A driverless sweeper has two upright side walls that carry its drive wheels. Under the litter bin nothing yet holds their lower edges together. Design the tie; 300 a year.

Datum: centre plane (x), floor (z), and y rearward from a plane 406 mm ahead of the drive axle.

- Walls: 3 mm steel, inner faces at x = ±253, lower edges at z = 44 as far back as y = 480.
- A cross panel's rear face is at y = 220.
- Drive gearboxes hang inside the walls, down to z = 77.
- The bin's floor is at z = 50 within x = ±121, from y = 228 back. Its wheels and caps reach x = ±158 and hang to z = 22. At z = 46 the front wheels start at y = 263. The bin leaves rearward, falling 5°.
- Load: a tyre skidding sideways pushes a wall's lower edge with 380 N at y = 406.
- Rain and grit get in and must not stay.

The tie has to pass under the gearboxes and round the bin's wheels, so it becomes a flat U, open to the rear. It is 3 mm S235, laser cut, folded, welded to the walls and coated with the frame.

- Its floor lies at z = 43 to 46, 4 mm under the bin, which sinks 3 mm before its front has passed the front strip. Upstands to z = 74 give a long seam on each wall and stay 3 mm below the gearboxes.
- The notch is 336 mm wide, which leaves 10 mm beside the wheel caps. It starts at y = 260, 3 mm ahead of the wheels.
- What remains is two arms 85 mm wide and a front strip 39 mm wide. The strip is the weakest section: 380 N × 165.5 mm / (3 × 39² / 6) = 83 MPa, about a third of yield, even if the pan carries the load alone.
- Four 6 mm holes drain it. They also take the screws that hold it down while its edges are chamfered.

The part in build123d (millimetres):

```python
"""Belly pan. Ties the walls together under the bin, against the wheels' side forces; the bin's wheels run in its notch."""

from build123d import *

SHEET = 3
WALL_X = 253
PAN_Z, PAN_TOP, PAN_FRONT, PAN_REAR, PAN_NOTCH = 43, 74, 221, 480, (168, 260, 5)  # notch: half width, front, radius
PAN_DRAINS = [(x, y) for x in (-208, 208) for y in (PAN_FRONT + 20, PAN_REAR - 20)]
CUT = Mode.SUBTRACT
SIDES = (1, -1)


def folded(points, thickness, radius=None):
    """The section of a bent sheet about its middle line; the inside radius is one thickness unless given."""
    points, radius = [Vector(p) for p in points], radius or thickness
    normals = [(b - a).normalized().rotate(Axis.Z, 90) for a, b in zip(points, points[1:])]
    mitres = [normals[0], *((a + b) / (1 + a.dot(b)) for a, b in zip(normals, normals[1:])), normals[-1]]
    left, right = ([p + m * side * thickness / 2 for p, m in zip(points, mitres)] for side in SIDES)
    with BuildSketch() as section:
        Polygon(*right, *left[::-1], align=None)
        for k in range(1, len(points) - 1):
            inner, outer = (left[k], right[k]) if normals[k - 1].cross(normals[k]).Z > 0 else (right[k], left[k])
            fillet(section.vertices().sort_by_distance(inner)[0], radius)
            fillet(section.vertices().sort_by_distance(outer)[0], radius + thickness)
    return section.sketch


side, floor = WALL_X - SHEET / 2, PAN_Z + SHEET / 2
with BuildPart() as pan:
    with BuildSketch(Plane.XZ.offset(-PAN_REAR)):
        add(folded([(-side, PAN_TOP), (-side, floor), (side, floor), (side, PAN_TOP)], SHEET))
    extrude(amount=PAN_REAR - PAN_FRONT)
    with BuildSketch(Plane.XY.offset(PAN_Z)):
        with Locations((0, PAN_REAR)):
            RectangleRounded(2 * PAN_NOTCH[0], 2 * (PAN_REAR - PAN_NOTCH[1]), PAN_NOTCH[2])
        with Locations(PAN_DRAINS):
            Circle(3)  # drain holes, through which it is also screwed down to have its edges broken
    extrude(amount=SHEET, mode=CUT)

result = pan.part
```
